Design the fixed half of a small hinge that carries a display lid on a mower's console. Two serve each lid, so 8,000 are made a year.

Take the datum on the flat console, straight under the hinge axis: x along the axis, y toward the front, z up. The axis is at z 8. The lid's knuckle is 14 wide, 7 across and bored 3.3; it turns 140 degrees on a steel pin for plastics, 3 x 22 and knurled at one end, which must not creep out. The console offers a hole for a 2.9 tapping screw at y -24 and a plain 4.3 hole at y -12. Neighbours leave x -18 to 17 free. With the lid shut, its underside is about 10 above the console at the screw.

A careless pull on the lid lifts each hinge with up to 20 N. The place gets sun and rain.

Two ears hold the pin on both sides of the knuckle, 14.8 mm apart at the foot, so the lid has 0.4 mm of play each way. They are 3.6 mm thick, and their outer faces are 22 mm apart, flush with the pin's ends. Their holes are 2.95 mm, so the pin is pressed into the block and the lid turns on it.

The plate is 30 x 40 x 2.5 mm and runs back to y -33. One screw holds it, and a 4 mm peg in the plain hole stops it from turning. A lift of 20 N tips the plate about its rear edge: 20 x 33 / 9 = 73 N in the screw, which a 2.9 mm screw bears.

The 0.05 mm press eases as the plastic relaxes and takes up water. So the pin goes in plain end first, and its knurl bites into the ear that it enters last and keeps it from creeping out. PA6-GF30 holds the knurl firmly. It is moulded, parted at the underside, and one side pin cores both ears in line.

CAD program (CadQuery, mm):

```python
"""Hinge block. Its origin lies on the console, under the hinge's axis."""

import math
import cadquery as cq

DRAFT = 1.5
SMALL_CLEAR = 3.3
CONSOLE_Z = 236
HINGE_Y = 42
HINGE_Z = 244
KNUCKLE_W = 14
KNUCKLE_R = 3.5
HINGE_PIN = 3
BLOCK_W, BLOCK_T, BLOCK_SCREW_Y, BLOCK_PEG_Y = 30, 2.5, 18, 30


def tan(degrees):
    return math.tan(math.radians(degrees))


def drafted(w, l, r, x, y, z0, z1, draft=DRAFT):
    """A rounded rectangle extruded from z0 to z1, narrowing by its draft."""
    inset = (z1 - z0) * tan(draft)
    root = cq.Sketch().rect(w, l).vertices().fillet(r)
    end = cq.Sketch().rect(w - 2 * inset, l - 2 * inset).vertices().fillet(max(r - inset, 0.4))
    return (
        cq.Workplane("XY", origin=(x, y, z0))
        .placeSketch(root, end.moved(cq.Location(cq.Vector(0, 0, z1 - z0))))
        .loft(ruled=True)
    )


axis_z, ear_x = HINGE_Z - CONSOLE_Z, KNUCKLE_W / 2 + 2.2
ear_top = axis_z + KNUCKLE_R - 0.1

# side view of the ears, extruded across the mower
side = (
    cq.Workplane("YZ")
    .polyline([(-6, 0), (6, 0), (3.3, ear_top), (-3.3, ear_top)])
    .close()
    .extrude(20, both=True)
    .edges("|X and >Z")
    .fillet(3)
)

hinge = drafted(BLOCK_W, 40, 5, 0, -13, 0, BLOCK_T)
for s in (1, -1):
    ear = drafted(3.6, 2 * KNUCKLE_R + 0.4, 0.5, s * ear_x, 0, BLOCK_T, axis_z + KNUCKLE_R, 1)
    hinge = hinge.union(ear.intersect(side))

peg = cq.Workplane("XY", origin=(0, BLOCK_PEG_Y - HINGE_Y, 0)).circle(4 / 2).extrude(-2.5)
screw_hole = cq.Workplane("XY", origin=(0, BLOCK_SCREW_Y - HINGE_Y, 0)).circle(SMALL_CLEAR / 2).extrude(BLOCK_T)
pin_hole = cq.Workplane("YZ", origin=(0, 0, axis_z)).circle((HINGE_PIN - 0.05) / 2).extrude(20, both=True)

result = hinge.union(peg).cut(screw_hole).cut(pin_hole)
```
